Both a gripper and a suction ejector have to hang from one small robot's tool flange, and this part joins them, 600 times a year. With z = 0 at the flange's face, the flange has a 20 mm H7 recess, four M5 threads on a 31.5 mm circle at 45° and a 5 mm pin hole on that circle at +x; the gripper, 24 mm in x, 50 mm in y and 38 mm high, is centred at x = 6 and has two M4 threads in its +x side, 30 mm apart and 6 mm below its top. The ejector's lug, 10 × 26 mm, sits at x = −26 with two 3.4 mm holes 16 mm apart along y; its round body, 13.8 mm across, runs along y at x = −38, 13.5 mm below the flange's face. The wrist can load the tool with 8.3 N m, and the tool must return to the same place after a change.

The gripper is screwed on from its side and the ejector from below, so the part is an L: a plate under the flange with a leg down the gripper's +x side. It is milled from a 6061-T6 block in three set-ups.

A spigot of 19.96 mm, 2.5 mm high, centres it in the flange, and a pressed-in 5 mm pin sets the angle, so the adapter itself returns to its place. The pin is an h6 one, 4.992 to 5 mm, which the 4.98 mm hole still grips; an m6 pin is up to 5.012 mm and can stick in the flange's 5 mm hole at each change.

The plate is 62 × 54 mm and 12 mm thick. Its −x end clears the ejector's body by 0.26 mm. The gripper covers two of the four M5 screws, so their heads sink into counterbores 7 mm deep, with 5 mm of metal left under them. The adapter goes onto the flange first and the gripper after it.

So the gripper comes off at every tool change, and its M4 screws in 4.5 mm holes don't set it along y: alone they let it sit up to 0.25 mm to either side of the middle, and the tool could miss its old place by up to 0.5 mm. The plate therefore has a lip on its +y side, against which the gripper's end is pushed, and its top up against the plate, while its screws are tightened. The lip runs from y = 25 to 29 and x = −6 to 8, and reaches 5 mm below the plate; the 10 mm between it and the leg let a cutter through. The plate reaches out to y = 29 along its whole length, as a lip that stood out alone would have upright inner corners, which a cutter leaves round.

The leg is 13 mm thick and reaches 12 mm below the plate, with the gripper's screws at its middle. The full 8.3 N m at its root gives 8,300 / (50 × 13² / 6) = 6 MPa.

CAD program (CadQuery, mm):

```python
"""Tool adapter."""

import math
import cadquery as cq

PITCH = {2.5: 0.45, 3: 0.5, 4: 0.7, 5: 0.8, 8: 1.25}
CLEAR = {3: 3.4, 4: 4.5, 5: 5.5, 8: 9}
DRILL_POINT = 140
TAP_RUN_OUT = 3  # pitches drilled under a blind thread
LEAD_IN = 0.4
FIT = 0.04  # comes off every pilot
PRESS_HOLE = {3: 2.98, 4: 3.98, 5: 4.98}  # reamers for the pins that are pressed in


def both(size, middle=0):
    return (middle - size, middle + size)


FLANGE_RECESS = (20, 6)
FLANGE_RING = 31.5
ADAPTER_SIZE, ADAPTER_T, ADAPTER_LEG, ADAPTER_PILOT, ADAPTER_EDGE = (62, 50), 12, 12, 2.5, 0.7
GRIPPER_X = 6
GRIPPER_SIZE = (24, 50, 38)
GRIPPER_SIDES = both(GRIPPER_SIZE[0] / 2, GRIPPER_X)
# The lip that sets the gripper along y; the whole plate reaches out as far, which leaves no upright inner corners to mill
LIP_X, LIP_Y, LIP_HEIGHT = (GRIPPER_SIDES[0], 8), (GRIPPER_SIZE[1] / 2, GRIPPER_SIZE[1] / 2 + 4), 5
GRIPPER_SCREWS = [(y, -18) for y in both(15)]
EJECTOR_SCREWS = [(-26, y) for y in both(8)]


def block(xs, ys, zs):
    size = [b - a for a, b in (xs, ys, zs)]
    return cq.Workplane("XY").box(*size, centered=False).translate((xs[0], ys[0], zs[0]))


def point_length(d):
    return d / 2 / math.tan(math.radians(DRILL_POINT / 2))


def blind_hole(d, depth, drill, reach, lead_in=0):
    """The cutter for a tapped or reamed hole, with its mouth at the origin and its point down."""
    r = d / 2
    mouth = [(r + lead_in, 0), (r, -lead_in)] if lead_in else [(r, 0)]
    floor = [(drill / 2, -depth), (drill / 2, -reach), (0, -reach - point_length(drill))]
    return (
        cq.Workplane("XZ")
        .polyline([(0, 0), *mouth, (r, -depth), *floor])
        .close()
        .revolve(360, (0, 0, 0), (0, 1, 0))
    )


length, width = ADAPTER_SIZE
pilot = (FLANGE_RECESS[0] - FIT) / 2

adapter = (
    block(both(length / 2), (-width / 2, LIP_Y[1]), (-ADAPTER_T, 0))
    .union(block((GRIPPER_SIDES[1], length / 2), both(width / 2), (-ADAPTER_T - ADAPTER_LEG, 0)))
    .union(block(LIP_X, LIP_Y, (-ADAPTER_T - LIP_HEIGHT, 0)))
    .faces(">Z")
    .edges()
    .chamfer(ADAPTER_EDGE)
)
adapter = adapter.union(
    cq.Workplane("XY").circle(pilot).extrude(ADAPTER_PILOT).faces(">Z").edges().chamfer(LEAD_IN)
)

# Flange screws, from below
underside = cq.Plane(origin=(0, 0, -ADAPTER_T), xDir=(1, 0, 0), normal=(0, 0, -1))
adapter = (
    adapter.copyWorkplane(cq.Workplane(underside))
    .polarArray(FLANGE_RING / 2, 45, 360, 4)
    .cboreHole(CLEAR[5], 9.5, 7)
)

# Ejector screws, from below
ejector_thread = blind_hole(3, 7.5, 3 - PITCH[3], 7.5 + TAP_RUN_OUT * PITCH[3])
ejector_thread = ejector_thread.rotate((0, 0, 0), (1, 0, 0), 180)
for x, y in EJECTOR_SCREWS:
    adapter = adapter.cut(ejector_thread.translate((x, y, -ADAPTER_T)))

# for an h6 pin, which slides in the flange
pin_hole = blind_hole(PRESS_HOLE[5], 5, 5 - 0.2, 5 + 1, LEAD_IN)
adapter = adapter.cut(pin_hole.translate((FLANGE_RING / 2, 0, 0)))

# Gripper screws, through the leg
adapter = (
    adapter.copyWorkplane(cq.Workplane("YZ", origin=(length / 2, 0, 0)))
    .pushPoints(GRIPPER_SCREWS)
    .cboreHole(CLEAR[4], 7.6, 4.2)
)

result = adapter
```
